Job: one of two lengthwise members under the deck of a delivery robot that carries 300 kg. It gathers the load from cross bars and hands it to two posts.

Positions run along the member from the robot's middle, front negative:
- Posts at -130 and +130, each capped by a plate with an M8 thread in its centre. The caps lie 30 mm below the cross bars' underside.
- Steel cross bars are welded on top, covering -350 to -288, -185 to -145, 145 to 185 and 285 to 325.
- Plastic covers are screwed down on top with M4 at -240, -55, 55 and 240.
- The deck frame must unbolt from above.
- Worst load: 740 N from the rearmost bar.
- Free length: 345 mm each way. Yearly need: 1600.

The rear bar's centre hangs 175 mm beyond its post, so the member bends most exactly where it is bolted: 740 x 175 = 130 N m.

I use 30 x 30 x 2.5 square tube in S235, sawn to 661 mm, from -336 to +325. It fills the 30 mm between caps and bars and welds easily.

The M8 screws clamp only the lower wall, through 9 mm holes, so tightening them can't crush the tube. Above each, a 16 mm hole lets the 13 mm screw head and its key through. These holes fall between the cross bars. They weaken the tube at its worst place, yet the stress there stays near 100 MPa.

Four holes in the top wall, countersunk to 7 mm, take flush M4 rivet nuts for the covers.

The part in OpenSCAD (millimetres):

```openscad
// Deck rail.

$fn = 96;
eps = 0.01;

SHELL_TAB_Y = [55, 240];
TUBE_WALL = 2.5;
CROSS_Y = 130;
POST = 30;
RAIL_Y0 = -336;
RAIL_Y1 = 325;
CLEAR_8 = 9;  // ISO 273 medium
RIVET_HOLE = 6;  // blind rivet nut M4, sunk flush
RIVET_HEAD = 7;
SHELL_SCREW_Y = [for (e = [-1, 1], y = SHELL_TAB_Y) e * y];

// Round bars along z: bosses when added, holes when subtracted.
module rods(d, places, z0, z1) {
    for (p = places)
        translate([p[0], p[1], z0])
            cylinder(d = d, h = z1 - z0);
}

// Countersunk holes for rivet nuts in a tube's top wall.
module rivet_seats(places, z) {
    sink = (RIVET_HEAD - RIVET_HOLE) / 2;  // 45 degree countersink
    for (p = places)
        translate([p[0], p[1], z]) {
            translate([0, 0, -2 * TUBE_WALL])
                cylinder(d = RIVET_HOLE, h = 2 * TUBE_WALL + eps);
            translate([0, 0, -sink])
                cylinder(r1 = RIVET_HOLE / 2, r2 = RIVET_HEAD / 2 + eps, h = sink + eps);
        }
}

module rounded_square(side, r) {
    offset(r = r)
        square(side - 2 * r, center = true);
}

// Square tube along y, centred on the origin.
module square_tube(side, length) {
    rotate([90, 0, 0])
        linear_extrude(height = length, center = true)
            difference() {
                rounded_square(side, 4);
                rounded_square(side - 2 * TUBE_WALL, 4 - TUBE_WALL);
            }
}

RAIL_ACCESS_D = 16;

module rail() {
    difference() {
        translate([0, (RAIL_Y0 + RAIL_Y1) / 2, 0])
            square_tube(POST, RAIL_Y1 - RAIL_Y0);
        rods(CLEAR_8, [[0, -CROSS_Y], [0, CROSS_Y]], -POST, 0);
        rods(RAIL_ACCESS_D, [[0, -CROSS_Y], [0, CROSS_Y]], 0, POST);
        rivet_seats([for (y = SHELL_SCREW_Y) [0, y]], POST / 2);
    }
}

rail();
```
